Rear body of an air-driven acid pump: it closes the air barrel, forms the drive cylinder and carries the rear feet. 300 a year, in acid fumes.

Datum: axis, y up; z = 0 at the front face, + rearward.
- Barrel: 138 mm, to z = 2, face seal 2.5 mm cord.
- Drive plate stops at z = 0, 1.6 kN.
- Shaft bush: 29.94 mm, flange 35.7 mm at z 7.5 to 10; retainer on three M3, 43 mm circle.
- Piston: 74.9 mm, stops at z = 10, 3.4 kN, stroke 27. Seal 3 mm cord, guide tape 5.5 x 1.5.
- Rods: 9.525 mm at ±60, ±60, 2.75 kN each.
- Cover: six M4, 86 mm circle, z = 76.
- Sensor housing: above y = 47, 22 wide, two M3 at y 56, z 32.5; flag 10 wide below it.
- Cable clip: one M4 in the flange's +x side, y -10, z 10.
- Tray: y = -84; M8 studs at x ±58.5, z 62.
- Two Rp 1/4 air ports at -x, one per chamber; Rp 1/8 leak probe low in the barrel.
- Air: 0.4 MPa.

Flange, cylinder, feet and port bosses point in several directions, so a casting saves most of the cutting. At 300 a year that means sand-cast A356, machined on its fits and coated. It has 1° draft, filleted joints and over 2 mm of stock under the feet.

The flange is 20 mm thick for the rods, with spot faces under their washers. A 54 mm boss on the dividing wall stops the drive plate.

The cylinder bore is 75.6 mm, so the piston rides on its guide tape and not on the casting. Tape and seal sit in grooves in the bore. In front of them an 84 mm groove carries air round the piston, with at least 5 mm of wall left outside it.

Both air ports lie at z = 28. The upper way turns forward into the barrel; the lower runs straight into the groove. The probe's hole is 59 mm below the axis, near the barrel's lowest point.

The feet have open slots, which accept the studs with room to adjust. A rib on top takes the sensor housing's screws.

The model, in CadQuery:

```python
"""Drive housing."""

import cadquery as cq
import math

AXIS_Z, PLATE_W, ROD_PITCH, ROD_HOLE = 84, 148, 120, 10
FLANGE_T = 20
FLANGE_R = 14
CYLINDER_D = 98
HOUSING_L = 76
RODS = [(a * ROD_PITCH / 2, b * ROD_PITCH / 2) for b in (1, -1) for a in (-1, 1)]
SLOT_W, SLOT_L, SLOT_PITCH = 10, 18, 117
TOE_W, TOE_T, TOE_L, TOE_R = 31, 6.5, 70, 4
BARREL_D = 138
BARREL_SINK = 2
BARREL_SEAT_D = BARREL_D + 0.2
GLAND_W = 3.4
GLAND_L = 2
REAR_GLAND_D = 135
DRAFT, BLEND_R, BOSS_BLEND_R, EDGE_R, STOCK = 1, 3, 4, 1.5, 2.5
AIR_Y, AIR_Z, AIR_BOSS_R = 26, 28, 10
AIR_M = 13.157
AIR_CORE = 11.5
AIR_TAP = 14
AIR_DRILL = 17
AIR_WAY_D, AIR_WAY_X = 8, -48
AIR_WAYS = [(AIR_Y, 29), (-AIR_Y, 50)]  # upper port to the barrel, lower to the cylinder
PROBE_Y = -59
PROBE_Z = 27
PROBE_BOSS_R = 9
PROBE_M = 9.728
PROBE_CORE = 8.6
PROBE_TAP = 9
PROBE_DRILL = 12
PROBE_WAY_D = 5
NOTCH_W, NOTCH_L, NOTCH_R = 7, 13, 2.5
PAD_Y, PAD_Z, PAD_R = 47, 24, 5
RIB_W, RIB_Y, RIB_Z, RIB_R, RIB_SCREW_Y, RIB_SCREW_Z = 14, 61, 36, 3.5, 56, 32.5
SPOT_D, SPOT_L = 23.6, 1  # spot faces under the rod washers
FLOOR_Z, PISTON_D, CYLINDER_BORE, BUSH_D, BUSH_LEAD = 10, 75, 75.6, 30, 0.8
STOP_D = 54  # the boss on the dividing wall that stops the drive plate, so that the cover takes no load
GUIDE_W, GUIDE_T, GUIDE_Z = 5.6, 1.5, 37  # the piston rides on a PTFE ring, clear of the casting
FEED_GROOVE, SEAL_GROOVE = (84, FLOOR_Z, 35), (80, 44, 48)
GUIDE_GROOVE = (PISTON_D + 2 * GUIDE_T, GUIDE_Z, GUIDE_Z + GUIDE_W)
FLAG_SLOT_W, FLAG_SLOT_Z, VENT_W, VENT_L = 14, 49.5, 10, 2
CLIP_Y = -10
CLIP_Z = 10
COVER_SCREWS = [(43 * math.cos(math.radians(a)), 43 * math.sin(math.radians(a))) for a in range(0, 360, 60)]
BUSH_SCREWS = [(21.5 * math.cos(math.radians(a)), 21.5 * math.sin(math.radians(a))) for a in (90, 210, 330)]
COVER_TAP, BUSH_TAP = (10, 12.5), (6, 7.5)  # depths of thread and drill
BUSH_FLANGE_D = 36
BUSH_FLANGE_Z = 7.5
HOOD_W = 22
HOOD_H = 25
HOOD_Z = 28
RIB_PLAY = 0.7
CORE = {3: 2.5, 4: 3.3}
SLOPE = math.tan(math.radians(DRAFT))
AIR_X = AIR_Z * SLOPE - PLATE_W / 2


def disc(d, z0, z1):
    return cq.Workplane(origin=(0, 0, z0)).circle(d / 2).extrude(z1 - z0)


def gland(d, z0, z1):
    """A groove for an O-ring in a face, d across its outer wall."""
    return cq.Workplane(origin=(0, 0, z0)).circle(d / 2).circle(d / 2 - GLAND_W).extrude(z1 - z0)


def drilled(d, depth):
    """A blind hole toward -z, with the drill's point."""
    return (
        cq.Workplane("XZ")
        .polyline([(0, 0), (d / 2, 0), (d / 2, -depth), (0, -depth - 0.3 * d)])
        .close()
        .revolve()
    )


def tapped(m, thread, depth, core=None):
    return drilled(core or CORE[m], depth).union(disc(m, -thread, 1))


def housing_body():
    """The drive housing's cast outside, with its stock under the feet and on the rib."""
    sole = -AXIS_Z - STOCK - 1

    # bosses for the air ports and the probe, and the rib
    air = (
        cq.Workplane()
        .pushPoints([(-PLATE_W / 4, AIR_Y), (-PLATE_W / 4, -AIR_Y)])
        .rect(PLATE_W / 2, 2 * AIR_BOSS_R + 2)
        .extrude(AIR_Z + AIR_BOSS_R, taper=DRAFT)
        .edges("|X and >Z")
        .fillet(AIR_BOSS_R)
    )
    probe = (
        cq.Workplane(origin=(0, PROBE_Y + PROBE_BOSS_R, 0))
        .slot2D(4 * PROBE_BOSS_R, 2 * PROBE_BOSS_R, 90)
        .extrude(PROBE_Z, taper=DRAFT)
    )
    rib = (
        cq.Workplane(origin=(0, RIB_Y + HOOD_Z * SLOPE - HOOD_W / 2, 0))
        .rect(RIB_W + 2 * STOCK, HOOD_W)
        .extrude(RIB_Z + STOCK, taper=DRAFT)
    )
    cylinder = cq.Solid.makeCone(CYLINDER_D / 2 + HOUSING_L * SLOPE, CYLINDER_D / 2, HOUSING_L)
    body = air.union(probe).union(rib).union(cylinder)

    def at_cylinder(edge):
        """Whether a boss meets the cylinder's wall in this edge."""
        p = edge.positionAt(0.5)
        r = CYLINDER_D / 2 + (HOUSING_L - p.z) * SLOPE
        return abs(math.hypot(p.x, p.y) - r) < 0.01 and 1 < p.z < HOUSING_L - 1 and abs(p.y) > 1

    body = body.edges().filter(at_cylinder).fillet(BOSS_BLEND_R)

    # slotted toes
    toe_h = TOE_T - AXIS_Z - sole
    toes = (
        cq.Workplane(origin=(0, sole + toe_h / 2, 0))
        .rarray(PLATE_W - TOE_W, 1, 2, 1)
        .rect(TOE_W, toe_h)
        .extrude(TOE_L, taper=DRAFT)
    )
    body = body.union(toes)
    top, bottom = (SLOT_W + 0.5) / 2, (SLOT_W + 0.5) / 2 - SLOT_L * SLOPE
    slot = (
        cq.Workplane("XZ", origin=(0, sole, TOE_L))
        .polyline([(-top, 0), (-bottom, -SLOT_L), (bottom, -SLOT_L), (top, 0)])
        .close()
        .extrude(-2 * TOE_T)
        .edges("|Y and <Z")
        .fillet(SLOT_W / 2 - 0.5)
    )
    for x in (-SLOT_PITCH / 2, SLOT_PITCH / 2):
        body = body.cut(slot.translate((x, 0, 0)))
    body = body.edges("|Y").edges(">Z").fillet(TOE_R)

    # flange
    half = PLATE_W / 2
    flange = (
        cq.Workplane()
        .moveTo(-half, sole)
        .lineTo(half, sole)
        .lineTo(half, half - FLANGE_R)
        .tangentArcPoint((-FLANGE_R, FLANGE_R))
        .lineTo(FLANGE_R - half, half)
        .tangentArcPoint((-FLANGE_R, -FLANGE_R))
        .close()
        .extrude(FLANGE_T, taper=DRAFT)
    )
    rim = flange.faces(">Z").wires().val()
    body = body.union(flange)

    def level(edge):
        return abs(edge.positionAt(0.5).z - FLANGE_T) < 0.001

    def on_rim(edge):
        return rim.distance(cq.Vertex.makeVertex(*edge.positionAt(0.5).toTuple())) < 0.1

    body = body.edges().filter(lambda e: level(e) and not on_rim(e)).fillet(BLEND_R)
    body = (
        body.edges()
        .filter(lambda e: level(e) and on_rim(e) and e.positionAt(0.5).y > -AXIS_Z)
        .fillet(EDGE_R)
    )

    notch = (
        cq.Workplane()
        .rect(NOTCH_W, 2 * NOTCH_L)
        .extrude(NOTCH_L + BLEND_R, taper=DRAFT)
        .edges("not <Z")
        .fillet(NOTCH_R)
        .rotate((0, 0, 0), (1, 0, 0), 180)
        .translate((0, RIB_Y + 1 + NOTCH_L, FLANGE_T + BLEND_R))
    )
    return body.cut(notch)


def pad():
    """What is milled away on top of the cylinder, round the rib."""
    x, z, r = RIB_W / 2, PAD_Z - 1, RIB_R - RIB_PLAY
    return (
        cq.Workplane("XZ", origin=(0, PAD_Y, 0))
        .moveTo(-CYLINDER_D / 2, z)
        .lineTo(-x - PAD_R, z)
        .tangentArcPoint((PAD_R, PAD_R))
        .lineTo(-x, RIB_Z - r)
        .tangentArcPoint((r, r))
        .lineTo(x - r, RIB_Z)
        .tangentArcPoint((r, -r))
        .lineTo(x, z + PAD_R)
        .tangentArcPoint((PAD_R, -PAD_R))
        .lineTo(CYLINDER_D / 2, z)
        .lineTo(CYLINDER_D / 2, z + HOUSING_L)
        .lineTo(-CYLINDER_D / 2, z + HOUSING_L)
        .close()
        .extrude(-HOOD_H)
    )


# the feet are milled to the axis height
below = cq.Workplane(origin=(0, -1.5 * AXIS_Z, 0)).box(2 * PLATE_W, AXIS_Z, 4 * HOUSING_L)
housing = housing_body().cut(below).cut(pad())

# barrel seat, round the stop
seat = cq.Workplane().circle(BARREL_SEAT_D / 2).circle(STOP_D / 2).extrude(BARREL_SINK)
housing = housing.cut(seat).cut(gland(REAR_GLAND_D, BARREL_SINK, BARREL_SINK + GLAND_L))

# cylinder and bush
housing = (
    housing.cut(disc(CYLINDER_BORE, FLOOR_Z, HOUSING_L))
    .cut(disc(BUSH_FLANGE_D, BUSH_FLANGE_Z, FLOOR_Z))
    .cut(disc(BUSH_D, BUSH_FLANGE_Z - FLOOR_Z, BUSH_FLANGE_Z))
    .cut(
        cq.Solid.makeCone(
            BUSH_D / 2,
            BUSH_D / 2 + BUSH_LEAD,
            BUSH_LEAD,
            pnt=cq.Vector(0, 0, BUSH_FLANGE_Z - BUSH_LEAD),
        )
    )
)
for ring in (FEED_GROOVE, GUIDE_GROOVE, SEAL_GROOVE):
    housing = housing.cut(disc(*ring))

# flag slot and vent
housing = housing.cut(
    cq.Workplane(origin=(0, CYLINDER_D / 2, FLAG_SLOT_Z)).box(
        FLAG_SLOT_W, CYLINDER_D / 2, HOUSING_L, centered=(True, True, False)
    )
).cut(
    cq.Workplane(origin=(0, -CYLINDER_D / 2, HOUSING_L - VENT_L)).box(
        VENT_W, CYLINDER_D / 2, VENT_L, centered=(True, True, False)
    )
)

# rods
for x, y in RODS:
    housing = housing.cut(disc(ROD_HOLE, 0, FLANGE_T).translate((x, y, 0)))
    housing = housing.cut(disc(SPOT_D, FLANGE_T - SPOT_L, HOUSING_L).translate((x, y, 0)))

# screws of the cover, the clip and the bush
for x, y in COVER_SCREWS:
    housing = housing.cut(tapped(4, *COVER_TAP).translate((x, y, HOUSING_L)))
housing = housing.cut(
    tapped(4, *COVER_TAP)
    .rotate((0, 0, 0), (0, 1, 0), 90 - DRAFT)
    .translate((PLATE_W / 2 - CLIP_Z * SLOPE, CLIP_Y, CLIP_Z))
)
for x, y in BUSH_SCREWS:
    housing = housing.cut(tapped(3, *BUSH_TAP).translate((x, y, FLOOR_Z)))

# air ports
for y, depth in AIR_WAYS:
    for tool in (tapped(AIR_M, AIR_TAP, AIR_DRILL, AIR_CORE), drilled(AIR_WAY_D, depth)):
        housing = housing.cut(tool.rotate((0, 0, 0), (0, 1, 0), -90).translate((AIR_X, y, AIR_Z)))
housing = housing.cut(
    drilled(AIR_WAY_D - 1, AIR_Z).rotate((0, 0, 0), (1, 0, 0), 180).translate((AIR_WAY_X, AIR_Y, 0))
)

# probe
housing = housing.cut(
    tapped(PROBE_M, PROBE_TAP, PROBE_DRILL, PROBE_CORE).translate((0, PROBE_Y, PROBE_Z))
).cut(disc(PROBE_WAY_D, 0, PROBE_Z).translate((0, PROBE_Y, 0)))

# one hole across the rib for the sensor housing's two screws, one from each side
housing = housing.cut(
    cq.Workplane("YZ", origin=(-HOOD_W / 2, RIB_SCREW_Y, RIB_SCREW_Z)).circle(3 / 2).extrude(HOOD_W)
)

result = housing
```
